This piece joins a gear motor's shaft to a robot's wheel and carries the wheel's weight. z = 0 is 1 mm outside the gearbox's boss, and z runs outboard.

- Shaft: 6 mm, 5.5 mm over its flat. It ends at z = 14, and the flat starts at z = 2.
- Wheel: a hexagon socket, 10.15 mm across flats at its floor, from z = 18.5 to 30.
- One M3 screw on the axis holds the wheel from outside and reaches in to z = 24.5.
- Torque 0.35 N m in use, 1.5 N m at stall, both ways.
- Radial load 66 N at z = 22.5, or up to 11 mm to either side of that.
- Free space round it: 24 mm diameter.
- The user fits and removes it with a hexagon key.
- 8,000 a year, indoors.

Everything here is round except the hexagon, so it starts as 15 mm brass bar. C360 cuts fast and takes clean small threads. It is sawn, turned from both ends, milled and cross-drilled.

The bore is 6 mm and 15 mm deep, so the shaft does not bottom. Two M4 set screws, 5 and 11 mm from the motor's end, press on the flat. From flat to outside is 5 mm, so 5 mm screws sit flush, with 4.5 mm of wall for their thread.

The outboard end is a hexagon 10 mm across flats and 12 mm long. It fills the socket and leaves 0.5 mm between the shoulder and the socket's mouth. Its corners are turned to 11.4 mm, just under their sharp size.

An M3 thread runs 8 mm in from that end. Its tapping hole breaks into the bore, so it can be drilled through.

CAD program (CadQuery, mm):

```python
"""Coupling. z = 0 is the motor's end. The set screws come in from +y, and the hexagon drives the wheel's centre."""

import math
import cadquery as cq

COUPLING_D, COUPLING_LENGTH, COUPLING_CHAMFER = 15, 30, 0.6
COUPLING_AF, COUPLING_HEX, COUPLING_CORNER_D = 10, 12, 11.4
COUPLING_BORE, COUPLING_PILOT_D, COUPLING_PILOT = 15, 5.8, 16
END_THREAD, END_THREAD_DEPTH, END_TAP_DRILL = 3, 8, 2.5
GRUB_D = 4
GRUB_AT = (5, 11)
SHAFT_D = 6


def slope(angle):
    return math.tan(math.radians(angle))


def turned(*profile):
    """A solid of revolution about z, from (radius, z) corners."""
    return cq.Workplane("XZ").polyline(profile).close().revolve(360, (0, 0), (0, 1))


r, corner, bore, pilot, edge = COUPLING_D / 2, COUPLING_CORNER_D / 2, SHAFT_D / 2, COUPLING_PILOT_D / 2, COUPLING_CHAMFER
cone, thread = COUPLING_PILOT + (pilot - END_TAP_DRILL / 2) / slope(59), COUPLING_LENGTH - END_THREAD_DEPTH
shoulder = COUPLING_LENGTH - COUPLING_HEX

coupling = turned(
    (bore + 0.3, 0), (r - edge, 0), (r, edge), (r, shoulder - edge), (r - edge, shoulder), (corner, shoulder), (corner, COUPLING_LENGTH - edge),
    (corner - edge, COUPLING_LENGTH), (END_THREAD / 2, COUPLING_LENGTH), (END_THREAD / 2, thread), (END_TAP_DRILL / 2, thread), (END_TAP_DRILL / 2, cone),
    (pilot, COUPLING_PILOT), (pilot, COUPLING_BORE), (bore, COUPLING_BORE), (bore, 0.3))

around_hexagon = (
    cq.Workplane("XY")
    .workplane(offset=shoulder)
    .circle(r)
    .polygon(6, COUPLING_AF / math.cos(math.radians(30)))
    .extrude(COUPLING_HEX)
)
grub_holes = (
    cq.Workplane("XZ")
    .pushPoints([(0, z) for z in GRUB_AT])
    .circle(GRUB_D / 2)
    .extrude(-COUPLING_D)
)

result = coupling.cut(around_hexagon).cut(grub_holes)
```
